Inside the knuckle of a prosthetic finger, a torsion spring needs something to coil on, so that it stays centred on the hinge pin and doesn't rub on it. The pin is 3 mm in diameter. Two ball bearings face each other across a 5.7 mm gap; their inner rings measure 4.2 mm outside, and no more than the inner edge of the shields beyond that may be touched. The coil is 7.1 mm inside with the joint open and shrinks to about 6.8 mm as it closes through 90°, pressing sideways with under 10 N. It runs dry and can't be greased once fitted. The hinge pin is pushed through blind during assembly. Forty are needed a year.

The coil creeps and rubs each time the finger closes, under a few newtons and without grease. Acetal slides well against steel in that state and turns cleanly from bar.

The outside is 6.4 mm, so the coil stays free by about 0.4 mm on the diameter even when wound tight. The length of 5.4 mm leaves 0.3 mm between the bearings, and the sleeve can't clamp them.

Each end is chamfered by 0.95 mm down to a 4.5 mm face. If the sleeve drifts sideways it meets the inner ring and overlaps the shield by only 0.15 mm. The bore is 3.1 mm, loose on the pin, with a 90° countersink to 3.9 mm at both ends. The countersink catches the tip of a pin that arrives slightly off centre, and having one at each end lets the sleeve go in either way round.

The part in CadQuery (millimetres):

```python
"""Wide spring arbor."""

import cadquery as cq

ARBORS, ARBOR_BORE, ARBOR_MOUTH, ARBOR_END = {"Wide": (6.4, 5.4), "Narrow": (5.5, 6.1)}, 3.1, 3.9, 4.5  # diameter and length; they carry the coils
kind = "Wide"

d, length = ARBORS[kind]
sleeve = (
    cq.Workplane("XY")
    .cylinder(length, d / 2)
    .edges("%CIRCLE")
    .chamfer((d - ARBOR_END) / 2)
    .faces(">Z")
    .workplane()
    .hole(ARBOR_BORE)
    .edges("%CIRCLE")
    .edges(cq.selectors.RadiusNthSelector(0))
    .chamfer((ARBOR_MOUTH - ARBOR_BORE) / 2)
)

result = sleeve
```
